Where the earthed screen of a 24 kV cable is cut back, the electric field crowds at the edge. This part, hidden in the termination's rubber body, spreads it.

Requirements, with heights from the body's lower end:
- The screen is cut at 72 mm. Touch it below the cut to take earth from it, and cover the cut by at least 20 mm each way as moulded.
- Let the field fall off gradually above that, with no sharp edge.
- The bore continues the body's, 14 mm, and stretches with it onto insulation of 18.4 to 32 mm. Until it is fitted, the body is stored stretched on a spiral core 46 mm across, with this part in it.
- The insulating body is moulded round it. The body is 30 mm across. Its bore narrows from 30 mm up and reaches 14 mm at 50 mm. A shed with a thick root stands at 141 mm.
- Bond to silicone; 90 °C at the conductor.

It has to conduct, stretch with the body and bond to it, so it is a semiconductive silicone, injection moulded. The spiral core stretches it most: from 14 to 46 mm, or by 229%, against 129% on the thickest cable. The grade must bear that for the whole time in store without tearing, then still shrink tightly onto 18.4 mm and conduct.

The tail starts at 50 mm, where the body's bore reaches 14 mm, and follows the cable to 103 mm. That covers the cut by 22 mm below and 31 mm above. It is 23 mm outside, which leaves 3.5 mm of insulating rubber over it.

From 103 mm the inner face leaves the cable at 4° for 31 mm, so the insulation under it thickens slowly and the field falls with it. A 30 mm radius then opens the face by another 18°. The end is rolled into a rim of 2 mm radius, because a thin edge would concentrate the field again.

The rim is 30.3 mm across, slightly more than the body's trunk, and lies at 142 mm, inside the shed's root. The mould parts at the rim's outside, which keeps flash off the flare.

The part in build123d (millimetres):

```python
"""Stress cone. Its tail is earthed by the insulation screen and covers the cut; its flare lets the field fall off gradually."""

from build123d import *

BODY_L = 377
FOOT_L = 30
SHED_FIRST = 141
FOOT_BORE, TRUNK_BORE, NECK_BORE = 29.5, 14, 26.5
TRUNK_BORE_END, NECK_BORE_START = 262, 305
CONE_START, CONE_D, CONE_NECK, CONE_RIM_R, RIM_ANGLE = 50, 23, SHED_FIRST - 4, 2, 195
FLARE_START, FLARE_ANGLE, BELL_START, BELL_R, BELL_ANGLE = 103, 4, SHED_FIRST - 7, 30, 18
BORE = [(FOOT_BORE / 2, 0), (FOOT_BORE / 2, FOOT_L), (TRUNK_BORE / 2, CONE_START), (TRUNK_BORE / 2, FLARE_START),
        (TRUNK_BORE / 2, TRUNK_BORE_END), (NECK_BORE / 2, NECK_BORE_START), (NECK_BORE / 2, BODY_L)]


def cone_section():
    with BuildSketch() as section:
        with BuildLine():
            flare = PolarLine(BORE[3], BELL_START - FLARE_START, 90 - FLARE_ANGLE, length_mode=LengthMode.VERTICAL)
            bell = JernArc(flare @ 1, flare % 1, BELL_R, -BELL_ANGLE)
            rim = JernArc(bell @ 1, bell % 1, CONE_RIM_R, -RIM_ANGLE)
            Polyline(rim @ 1, (CONE_D / 2, CONE_NECK), (CONE_D / 2, CONE_START), *BORE[2:4])
        make_face()
    return section.sketch


with BuildPart() as cone:
    revolve(cone_section(), axis=Axis.Y)

result = cone.part
```
